A writing robot carries its ink in a barrel beside its tool disc. One straight post joins the disc to the clamp that holds the barrel.

Distances run along the post's axis, from the point where it crosses the disc's rim:

- the aluminium disc is spot-faced at -2 mm and has room for the post down to -19 mm;
- the clamp, 12 mm thick, sits from +152.5 to +164.5 mm, and the post must not stand out above it;
- two opposed M4 screws in the clamp bear on the post;
- both holes will be made to suit the post: the disc's 0.04 mm under its diameter for a press fit, the clamp's 0.1 mm over;
- in a hard stop the full barrel and clamp push sideways with 7 N at +158.5 mm, and may sway by 0.5 mm at most;
- ink drips and handling;
- 1,500 a year.

Sway sets the diameter. The free length from the spot face to the push is 160.5 mm. An 8 mm steel rod has a second moment of 201 mm⁴ and bends 7 x 160.5³ / (3 x 205,000 x 201) = 0.23 mm. A 6 mm rod would move 0.74 mm and fail. Stress hardly counts: 7 x 160.5 / 50 = 22 MPa.

The post runs from -18.5 to +164.5 mm, so it is 183 mm long. That puts 16.5 mm, about two diameters, into the disc and ends it flush with the clamp.

It stays a plain cylinder but for its ends. A press fit needs no thread or shoulder, and the screws can grip wherever the clamp is set. It does need a lead-in: a square edge, 0.04 mm wider than its hole, would shave the aluminium and weaken the fit. Both ends have a 0.5 mm chamfer, which also takes the sharp edge off the top for the hands. The 7 mm tip enters the 7.96 mm hole freely, and 16 mm of full diameter is left to grip. I saw it from drawn rod, turn the chamfers and grind it centreless, because a 0.04 mm interference needs a closer diameter than drawing gives. The alloy steel, 42CrMo4, resists the screws' tips better than a soft rod would. Blackening gives it some protection from ink and hands without building up on the ground diameter.

The model, in CadQuery:

```python
"""Reservoir post. Z runs up its axis, which crosses the disc's rim at Z = 52.5."""

import cadquery as cq

POST_D = 8
POST_FROM = 34
SYRINGE_SPAN = (91, 219)
HOLDER_THICK = 12
LEAD_IN = 0.5  # chamfer on both ends, for the press fit and the hands

HOLDER_AT = SYRINGE_SPAN[1] - 2 - HOLDER_THICK

post = (
    cq.Workplane("XY", origin=(0, 0, POST_FROM))
    .circle(POST_D / 2)
    .extrude(HOLDER_AT + HOLDER_THICK - POST_FROM)
    .faces("<Z or >Z")
    .edges()
    .chamfer(LEAD_IN)
)

result = post
```
